- An iron pole, 45 × 50 mm with sharp corners, rises through the sheet-metal top of a heater's tower. This part centres the metal round the pole and keeps the two from touching.
- Datum: the top end of the coil's tube, which surrounds the pole and carries this part. The tube's bore is 47 × 52 mm, its outside 50 × 55 mm.
- The metal top is 1.5 mm thick, with its underside 3 mm up. Its opening is 54.2 × 59.2 mm with 3.6 mm corners. It is lowered over both poles at once, without a clear view.
- The pole ends 10 mm up. A loose yoke is laid on it and must touch nothing else.
- Laid on its back, the heater's 15 kg core and coils, centred 120 mm above the tray, lean on both collars 246 mm up: 147 × 120/246/2 = 36 N each.
- Oil drips from the work; the coil cuts out at 130 °C.
- Two per heater make 1,000 a year, without moulds.

The metal top must find its place while being lowered blind, and must then stay off the iron. A rigid insulating ring standing on the coil's tube does both.

It is routed from 6 mm glass-epoxy plate, which needs no mould and stands the coil's heat. The outside is 53 × 58 mm, 0.6 mm a side smaller than the opening. The ring is 3.4 mm wide, and still 2.5 mm at its corner reliefs, so solid insulation always lies between metal and pole. Except at those reliefs it also covers the wall of the tube beneath, to which it is glued.

The top edge has a 1.5 mm bevel that leads the opening into place. It begins 4.5 mm up, level with the metal's upper face, so the straight side below does the centring. The yoke rests 4 mm above the collar.

The inside is 46.2 × 51.2 mm. Round reliefs of 3 mm diameter keep the pole's sharp corners 1.5 mm clear. The load is slight: 36 N on about 45 × 1.5 mm of edge is 0.5 MPa.

The part in FreeCAD (millimetres):

```python
"""Pole collar."""

import FreeCAD as App
import Part
from FreeCAD import Vector

SEAM = 0.6  # between collar and pole, on each side
POLE_W = 45
POLE_D = 50  # thickness of the stack
COLLAR_RIM, COLLAR_R, COLLAR_T, COLLAR_LEAD = 4, 3, 6, 1.5  # the bevelled foot of each pole tip


def collar_outline(play):
    r = COLLAR_R + play
    x = POLE_W / 2 + COLLAR_RIM + play - r
    y = POLE_D / 2 + COLLAR_RIM + play - r
    corners = [(x, y, 0), (-x, y, 90), (-x, -y, 180), (x, -y, 270)]
    arcs = [Part.makeCircle(r, Vector(cx, cy, 0), Vector(0, 0, 1), a, a + 90) for cx, cy, a in corners]
    edges = []
    for i, arc in enumerate(arcs):
        edges.append(Part.makeLine(arcs[i - 1].Vertexes[-1].Point, arc.Vertexes[0].Point))
        edges.append(arc)
    return Part.Face(Part.Wire(edges))


collar = collar_outline(0).extrude(Vector(0, 0, COLLAR_T))
top_edges = [e for e in collar.Edges if e.BoundBox.ZMin > COLLAR_T - 0.01]
collar = collar.makeChamfer(COLLAR_LEAD, top_edges)

width, depth = POLE_W + 2 * SEAM, POLE_D + 2 * SEAM
opening = Part.makeBox(width, depth, COLLAR_T + 2, Vector(-width / 2, -depth / 2, -1))
reliefs = [  # reliefs for the leg's corners
    Part.makeCylinder(1.5, COLLAR_T + 2, Vector(x, y, -1))
    for x in (-POLE_W / 2, POLE_W / 2)
    for y in (-POLE_D / 2, POLE_D / 2)
]
collar = collar.cut(opening.multiFuse(reliefs).removeSplitter()).removeSplitter()

result = collar
Part.show(result)
```
